In a cooking robot's planetary stirrer, this fixed gear makes the paddle spin as the stirrer orbits. Heights are from the pan's rim, on the stirrer's axis. A planet of module 1.5 with 24 teeth runs 45 mm from the axis, with its teeth between z -15 and -7, and must turn 1.5 times in the stirrer per orbit. The gear is held against turning by a hexagonal socket in the lid, 17.7 mm across flats behind a funnelled mouth at z 2.5, and closed to the gear at z 11. The user pushes the stirrer up into it blind, at any angle. Inside the gear turns the stirrer's sleeve, about 16 mm across up to z -4.8, and 13.7 mm from there to z -2.5, where an O-ring of 1.5 mm cord seals it in the gear's bore; above that a 10 mm spindle passes. The gear's hub stands on four ribs round the sleeve, whose tops are at z -17.2. A lip seal for a 22 mm shaft sits between z -5 and -1. A jam puts 3.2 N m on the gear. It works greased, near steam, and 20,000 are made a year.

A ratio of 1.5 on 24 teeth gives 36 teeth, and the centre distance is then 1.5 × (36 + 24) / 2 = 45 mm. PPS with glass fibre takes the heat and doesn't swell in steam, so the mesh keeps its backlash.

A jam of 3.2 N m at 27 mm is about 120 N on a tooth. Over 8 mm of face that gives roughly 26 MPa at the root, by the Lewis formula. The gear is hollowed from below to a 2.5 mm web and a rim of about 2.3 mm, which mould evenly.

A 22 mm neck runs in the seal. Above it the hexagonal key is 17 mm across flats and ends at z 10.2, 0.8 mm short of the socket's end, which leaves room for the gate's mark.

The key's last 2.4 mm taper at 25°. Their end is 17.0 mm over corners, less than the socket's flats, so the key enters at any angle and turns into line.

The bore runs on the sleeve with about 0.3 mm of play.

The part in build123d (millimetres):

```python
"""Sun gear."""

import math
from build123d import *

WALL = 2.5
DRAFT = 1
PIN_DRAFT = 0.5
COVE = 1.2
GATE_ROOM = 0.8  # over a gate's vestige
SPINDLE_NECK_D = 10
PANE_Z = 7
PANE_T = 4
PANE_TOP = PANE_Z + PANE_T
MODULE = 1.5
SUN_TEETH = 36
GEAR_Z = -15
GEAR_H = 8
SUN_KEY = 17
HUB_TOP = -2
SLEEVE_OD = 16
HUB_GASKET_GAP = 1
SUN_SEAL = (22, 28, 4)
COVER_Z = HUB_TOP + HUB_GASKET_GAP
KEY_NOSE = 2.4


def cut(*tools):
    for tool in tools:
        add(tool, mode=Mode.SUBTRACT)


def rise(sketch, z0, z1, draft=DRAFT):
    """The sketch carried from z0 to z1, narrowing by the draft as it goes."""
    way = Vector(0, 0, z1 - z0)
    faces = [f.moved(Pos(0, 0, z0)) for f in sketch.faces()]
    faces = [f if f.normal_at().dot(way) > 0 else -f for f in faces]
    return Part() + [Solid.extrude_taper(f, way, draft) if draft else Solid.extrude(f, way) for f in faces]


def peg(d, z0, z1, at=(0, 0), draft=DRAFT):
    """A round pin, d across at z0, narrowing toward z1."""
    base = Plane((*at, z0), z_dir=(0, 0, z1 - z0))
    tip = d / 2 - abs(z1 - z0) * math.tan(math.radians(draft))
    return Solid.make_cone(d / 2, tip, abs(z1 - z0), base) if draft else Solid.make_cylinder(d / 2, abs(z1 - z0), base)


def inside_corners(part, *heights):
    """The edges at which a wall rises from the level faces at these heights."""
    floors = [face for face in part.faces().filter_by(Plane.XY) if any(abs(face.center().Z - z) < 0.01 for z in heights)]
    return ShapeList(edge for face in floors for edge in face.edges() if part.is_inside(edge @ 0.5 + face.normal_at() * 0.1 + (edge % 0.5).cross(face.normal_at()) * 0.1))


def hexagon(af, z0, z1, draft=0):
    with BuildSketch() as section:
        RegularPolygon(af / 2, 6, major_radius=False)
    return rise(section.sketch, z0, z1, draft)


def polar(r, degrees):
    return r * math.cos(math.radians(degrees)), r * math.sin(math.radians(degrees))


def gear(teeth, turn=0, backlash=0.25):
    """Involute teeth, 20 degrees; one tooth stands at the angle turn."""
    pitch = MODULE * teeth / 2
    base, root, tip = pitch * math.cos(math.radians(20)), pitch - 1.25 * MODULE, pitch + MODULE

    def half(r):
        roll = math.acos(min(base / r, 1))
        return math.degrees((math.pi * MODULE - backlash) / (4 * pitch) + math.tan(math.radians(20)) - math.radians(20) - math.tan(roll) + roll)

    with BuildSketch() as wheel:
        with BuildLine():
            for k in range(teeth):
                a = turn + 360 * k / teeth
                for side in (-1, 1):
                    ThreePointArc(*[polar(r, a + side * half(r)) for r in (root, pitch, tip)])
                Line(polar(tip, a - half(tip)), polar(tip, a + half(tip)))
                Line(polar(root, a + half(root)), polar(root, a + 360 / teeth - half(root)))
        make_face()
    return wheel.sketch


def gear_pocket(teeth, hub, z0, z1):
    return peg(MODULE * (teeth - 2.5) - 4.6, z0, z1) - peg(hub, z1, z0)


top, neck, nose = GEAR_Z + GEAR_H, COVER_Z + WALL, PANE_TOP - GATE_ROOM - KEY_NOSE
with BuildPart() as sun:
    add(rise(gear(SUN_TEETH), GEAR_Z, top, 0))
    cut(gear_pocket(SUN_TEETH, SLEEVE_OD + 5.2, GEAR_Z, top - WALL))
    add([peg(SLEEVE_OD + 5.05, GEAR_Z, GEAR_Z - 2), peg(SUN_SEAL[0] + 0.06, top, neck, draft=PIN_DRAFT)])
    fillet(inside_corners(sun.part, top, top - WALL), COVE)
    # the key's tapered nose enters the lid's socket at any angle, and turns the gear into line
    add([hexagon(SUN_KEY + 2 * (nose - neck) * math.tan(math.radians(PIN_DRAFT)), neck, nose, PIN_DRAFT), hexagon(SUN_KEY, nose, nose + KEY_NOSE, 25)])
    cut(peg(SLEEVE_OD + 0.35, GEAR_Z - 2, HUB_TOP - 0.2, draft=PIN_DRAFT), peg(SPINDLE_NECK_D + 1.4, HUB_TOP - 0.2, PANE_TOP, draft=PIN_DRAFT))
    cut(peg(SLEEVE_OD + 1.3, GEAR_Z - 2, GEAR_Z - 1, draft=30))

result = sun.part
```
